The yoke hangs under a UAV camera's pan motor and carries the tilt motor. Datum: the crossing of both axes; x along the tilt axis, z up.

- Pan motor: 28 mm across, lower face at z 38, four M2 threads on a 9.5 mm radius, on the diagonals.
- Tilt motor: 23 mm across, outer face at x 22, four M2 threads on a 6 mm radius, likewise.
- Between x ±19 turns a camera drum, a 60 mm ball whose lens rim reaches 30.7 mm from the centre within x ±10.
- A separate cheek with the far bearing joins at the plane x −19.5: two 3 × 8 dowels at y ±9.5 and two 2.2 mm tapping screws at y ±16, all at z 34. Bearing and tilt motor must be in line.
- Leads of 1.2 mm come down the pan axis to z 39 and run to both sides.
- Everything turns in a 68 mm well.
- The ground pushes up with 8 N.
- 600 a year.

One motor's seat, a joint face and, at right angles to both, another motor's face share a 60 mm space, so I print the yoke in nylon powder. Printing alone would not line up the two ends of the tilt axis. The joint face, dowel holes and tilt motor's seat are therefore cut afterwards in one set-up.

The form is a disc 5 mm thick with one cheek, all within a 30 mm radius, which leaves 4 mm to the well. The disc's underside at z 33 clears the lens rim by 2.3 mm. Towards the joint a beam reaches down to z 30, to put material round the dowels. It starts at x −11, where the ball has already narrowed to 27.9 mm.

The tilt motor sits in a 23.04 mm bore, 2.5 deep, against a wall that is 2 mm thick under the screw heads. The pan motor's screw heads are sunk into the disc. A groove 4 mm wide in the disc's top takes the leads to both sides.

The model, in build123d:

```python
"""Yoke. The stator's seat, the face for the loose cheek and the dowels' holes are all cut from one side, in line."""

import math
from build123d import *

BALL_R = 30
CHEEK = 19.5
DISC = (33, 38)
PAN_MOTOR, TILT_MOTOR = (28, 13, 9.5, 8.6), (23, 10, 6, 0)  # diameter, height, radius of the M2 holes, bore
TILT_FROM = 12
BEAM = (11, 30)  # under the yoke's disc, for the loose cheek: inner face and underside
CHEEK_DOWELS = [(9.5, 34), (-9.5, 34)]
CHEEK_SCREWS = [(16, 34), (-16, 34)]
DOWEL = (3, 8)
DRILL_POINT = 118


def block(xs, ys, zs):
    (x0, x1), (y0, y1), (z0, z1) = sorted(xs), sorted(ys), sorted(zs)
    return Solid.make_box(x1 - x0, y1 - y0, z1 - z0, Plane((x0, y0, z0)))


def rod(d, at, way, long):
    return Solid.make_cylinder(d / 2, long, Plane(at, z_dir=way))


def drilled(d, at, way, depth):
    """A drilled hole with its point."""
    point = d / 2 / math.tan(math.radians(DRILL_POINT / 2))
    half = Face(Wire.make_polygon([(0, 0, 0), (d / 2, 0, 0), (d / 2, 0, depth), (0, 0, depth + point)]))
    return Plane(at, z_dir=way) * Solid.revolve(half, 360, Axis.Z)


REAMED = 0.2


def reamed(d, at, way, depth):
    """A hole that is drilled under size, and reamed to 0.5 short of its depth."""
    return [rod(d, at, way, depth - 0.5), drilled(round(d - REAMED, 1), at, way, depth)]


def corners(x, y):
    return [(a * x, b * y) for a, b in ((1, 1), (-1, 1), (-1, -1), (1, -1))]


def on_diagonals(radius):
    return corners(radius / math.sqrt(2), radius / math.sqrt(2))


CLEAR_M2 = 2.4
TILT_TO = TILT_FROM + TILT_MOTOR[1]


def turret(x0, x1, top):
    """A slice of the yoke's outer form: a ball below its centre, a cylinder above."""
    with BuildPart() as p:
        with BuildSketch(Plane.YZ):
            with BuildLine():
                Polyline((BALL_R, 0), (BALL_R, top), (0, top), (0, -BALL_R))
                RadiusArc((0, -BALL_R), (BALL_R, 0), -BALL_R)
            make_face()
        revolve(axis=Axis.Z)
        add(block((x0, x1), (-BALL_R, BALL_R), (-BALL_R, top)), mode=Mode.INTERSECT)
    return p.part


DOWEL_TIGHT = DOWEL[0] - 0.04
DOWEL_DEEP = DOWEL[1] / 2 + 1
STATOR_SEAT = TILT_MOTOR[0] + 0.04
LEAD_WAY = 4  # width of the leads' grooves in the yoke

(under, top), (inner, low), half = DISC, BEAM, LEAD_WAY / 2
with BuildPart() as p:
    add(turret(-CHEEK, BALL_R, top))
    add([block((-CHEEK, CHEEK), (-BALL_R, BALL_R), (-BALL_R, low)), block((-inner, CHEEK), (-BALL_R, BALL_R), (0, under))], mode=Mode.SUBTRACT)
    add(rod(STATOR_SEAT, (CHEEK, 0, 0), (1, 0, 0), TILT_TO - CHEEK), mode=Mode.SUBTRACT)
    for y, z in on_diagonals(TILT_MOTOR[2]):
        add([rod(CLEAR_M2, (CHEEK, y, z), (1, 0, 0), BALL_R), rod(4.4, (TILT_TO + 2, y, z), (1, 0, 0), BALL_R)], mode=Mode.SUBTRACT)
    for x, y in on_diagonals(PAN_MOTOR[2]):
        add([rod(CLEAR_M2, (x, y, under), (0, 0, 1), top), rod(4.4, (x, y, under), (0, 0, 1), 2)], mode=Mode.SUBTRACT)
    for dowel, screw_at in zip(CHEEK_DOWELS, CHEEK_SCREWS):
        add([*reamed(DOWEL_TIGHT, (-CHEEK, *dowel), (1, 0, 0), DOWEL_DEEP), rod(1.8, (-CHEEK, *screw_at), (1, 0, 0), 7.5)], mode=Mode.SUBTRACT)
    add(block((2 - BALL_R, TILT_TO + 2), (-half, half), (under + 1.2, top)), mode=Mode.SUBTRACT)
    add(block((CHEEK, TILT_TO + 2), (-LEAD_WAY, LEAD_WAY), (TILT_MOTOR[0] / 2 - 1, top)), mode=Mode.SUBTRACT)  # passes the tilt motor's plug
    add(block((CHEEK, TILT_TO + 2), (-13, 13), (15, under - 2)), mode=Mode.SUBTRACT)

result = p.part
```
